This is the main face of a drawer in a white clothes chest. A finger lip runs along its top and a sloping ledge along its bottom, both fixed to its front face.

Datum: centre of the rear face; x across, y up, z forward; mm.

- Case opening 890 wide; neighbouring fronts at 207.5 centres above and below. Gaps of 2 to 3 all round.
- Lip and ledge sit against plane z 18, each with a tongue 6 thick and 8 long over the full width, centred at y +93.5 and −93.5.
- Drawer box behind, 140 high: four 4 mm screws at x ±320, y ±32 enter 13 from the rear. None may show.
- Worst load: a child's 267 N on the lip, 38 ahead of the rear face.
- Heated room with changing humidity; 7,500 a year.

An 885 × 205 mm panel leaves 2.5 mm all round. MDF suits it: it has no grain direction to move across the gaps, and it takes a smooth white paint.

The lip and ledge fix the thickness at 18 mm. Their grooves are 8.2 mm deep, less than half of it, and 6.2 mm wide, so each tongue has 0.2 mm for glue. They run through from end to end, which is one straight router pass each, and the glue faces are masked before painting.

The screw pilots are blind, 13.5 mm deep from behind, and leave 4.5 mm of unbroken face. The child's load tips the panel with 267 × 38 = 10 N·m. It bears on the lower edge of the box, so each upper screw sees only about 44 N of pull, little for 13 mm of thread in MDF.

The rear edges are rounded to 1 mm so that the paint holds on them.

The model, in OpenSCAD:

```openscad
// Front panel.

$fn = 96;

WIDTH = 914;
HEIGHT = 1064;
RIM = 12;
EDGE_R = 1;
BOARD = 18;
FIT = 0.2;  // room for glue in a housing
DRAWERS = 5;
GAP = 2.5;
FRONT_W = WIDTH - 2 * (RIM + GAP);
PITCH = (HEIGHT - 2 * RIM - GAP) / DRAWERS;
FRONT_H = PITCH - GAP;
TONGUE_T = 6;
TONGUE_L = 8;
TONGUE_IN = 6;
SLOT_W = TONGUE_T + FIT;  // the tongues' grooves
SLOT_D = TONGUE_L + FIT;
END_T = 12;
PILOT = 2.8;
FRONT_SCREW_L = 25;
TIP_ROOM = 0.5;  // under a screw in a blind hole
EPS = 0.01;

function row(count, pitch) = [for (k = [0 : count - 1]) (k - (count - 1) / 2) * pitch];

FRONT_SCREWS = [for (x = row(2, 640), y = row(2, 64)) [x, y]];
FRONT_GROOVES = row(2, FRONT_H - 2 * TONGUE_IN - TONGUE_T);
FRONT_PILOT_DEPTH = FRONT_SCREW_L - END_T + TIP_ROOM;

// Cross-section of the board, with its two lower corners rounded
module board_profile(width) {
    hull() {
        translate([-width / 2, EDGE_R])
            square([width, BOARD - EDGE_R]);
        for (side = [-1, 1])
            translate([side * (width / 2 - EDGE_R), EDGE_R])
                circle(r = EDGE_R);
    }
}

// Board with all four edges of its lower face rounded
module board() {
    intersection() {
        rotate([90, 0, 0])
            linear_extrude(height = FRONT_H + 2 * EPS, center = true)
                board_profile(FRONT_W);
        rotate([90, 0, 90])
            linear_extrude(height = FRONT_W + 2 * EPS, center = true)
                board_profile(FRONT_H);
    }
}

module panel() {
    difference() {
        board();

        for (y = FRONT_GROOVES)
            translate([-FRONT_W / 2 - EPS, y - SLOT_W / 2, BOARD - SLOT_D])
                cube([FRONT_W + 2 * EPS, SLOT_W, SLOT_D + EPS]);

        for (p = FRONT_SCREWS)
            translate([p[0], p[1], -EPS])
                cylinder(d = PILOT, h = FRONT_PILOT_DEPTH + EPS);
    }
}

panel();
```
